This ring closes the motor of a robot arm's joint drive. It holds the rear rotor bearing and the brake, and lifts the driver board clear of both.

Datum: the housing's rear face, z positive to the rear.

- Housing: 70 outside, 50 bore, three M2.5 threads on a 62 circle at 60°, 180° and 300°. The screws come from a cap behind the board.
- Winding: ends at z = -1.7.
- Bearing 15 x 21 x 4: front face at z = -1.6. It must be free to slide as the shaft warms.
- Brake: 40 in diameter, 8 long, front at z = 3.5, with a pilot 18.46 x 0.8. It is bonded on and holds 0.35 N m.
- Motor pins: three, in sleeves of 3.6, on a 44 circle at 90°, 180° and 270°. They must meet the board's sockets.
- Board: 66 in diameter, underside at z = 15, with parts under it out to 55.

The motor heats up; the drive is closed against dust. We build 1,200 a year.

The bearing seat must run true to the housing, so it and the locating spigot are turned in one chucking from 7075; the holes are drilled afterwards. Anodising follows.

The spigot is 49.96 mm and enters the housing by 1.5 mm. The bearing seat is 21.02 mm, 0.02 loose, and a lip stops the bearing after 0.1 mm of play, so it can float. The lip's 18.5 mm bore also centres the brake's pilot.

The floor behind the motor is 5 mm thick, spigot included. From it a rim rises to z = 15 and carries the board's edge. It is 56 mm inside, to clear the parts under the board. That leaves 7 mm of wall, enough for the three 2.9 mm holes through which the cap's screws clamp the whole stack.

Three 3.8 mm holes fit the pin sleeves closely. They aim the pins at the sockets when the board is laid on.

CAD program (CadQuery, mm):

```python
"""Arm end shield. Drawn in the drive's own frame: the housing's rear face, the brief's datum, lies at z = 46."""

import cadquery as cq

LEAD = 0.4  # chamfer of the outside's edges and of the rim's bore; the bearing seat and the spigot have 0.3
SLIP = 0.04  # a pilot's clearance, taken off the spigot

CLEARANCE = {2.5: 2.9, 3: 3.4, 4: 4.5, 5: 5.5, 6: 6.6, 8: 9}

BALL_WIDE = 4
SHIELD_FLOOR = 3.5
SHIELD_SPIGOT = 1.5
EASE = 0.02

d = 70
stator = 50
ball_d = 21
mount = 62  # bolt circle
lead = 44  # the circle on which the three phase pins rise to the board
lead_sleeve = 3.6
brake = 8
rim = mount - 6  # bore of the rim that carries the board

face = 46
nose = face - SHIELD_SPIGOT
brake_z = face + SHIELD_FLOOR
board_z = brake_z + brake + 3.5

seat_r = (ball_d + EASE) / 2
spigot_r = (stator - SLIP) / 2
bore_r = (ball_d - 2.5) / 2

profile = [
    (seat_r, nose + 0.3),
    (seat_r + 0.3, nose),
    (spigot_r - 0.3, nose),
    (spigot_r, nose + 0.3),
    (spigot_r, face),
    (d / 2 - LEAD, face),
    (d / 2, face + LEAD),
    (d / 2, board_z - LEAD),
    (d / 2 - LEAD, board_z),
    (rim / 2 + LEAD, board_z),
    (rim / 2, board_z - LEAD),
    (rim / 2, brake_z),
    (bore_r, brake_z),
    (bore_r, nose + BALL_WIDE),
    (seat_r, nose + BALL_WIDE),
]
piece = cq.Workplane("XZ").polyline(profile).close().revolve(360, (0, 0), (0, 1))

lead_holes = (
    cq.Workplane("XY", origin=(0, 0, nose))
    .polarArray(lead / 2, 90, 180, 3)
    .circle((lead_sleeve + 0.2) / 2)
    .extrude(brake_z - nose)
)
cap_holes = (
    cq.Workplane("XY", origin=(0, 0, face))
    .polarArray(mount / 2, 60, 360, 3)
    .circle(CLEARANCE[2.5] / 2)
    .extrude(board_z - face + 1)
)

result = piece.cut(lead_holes).cut(cap_holes)
```
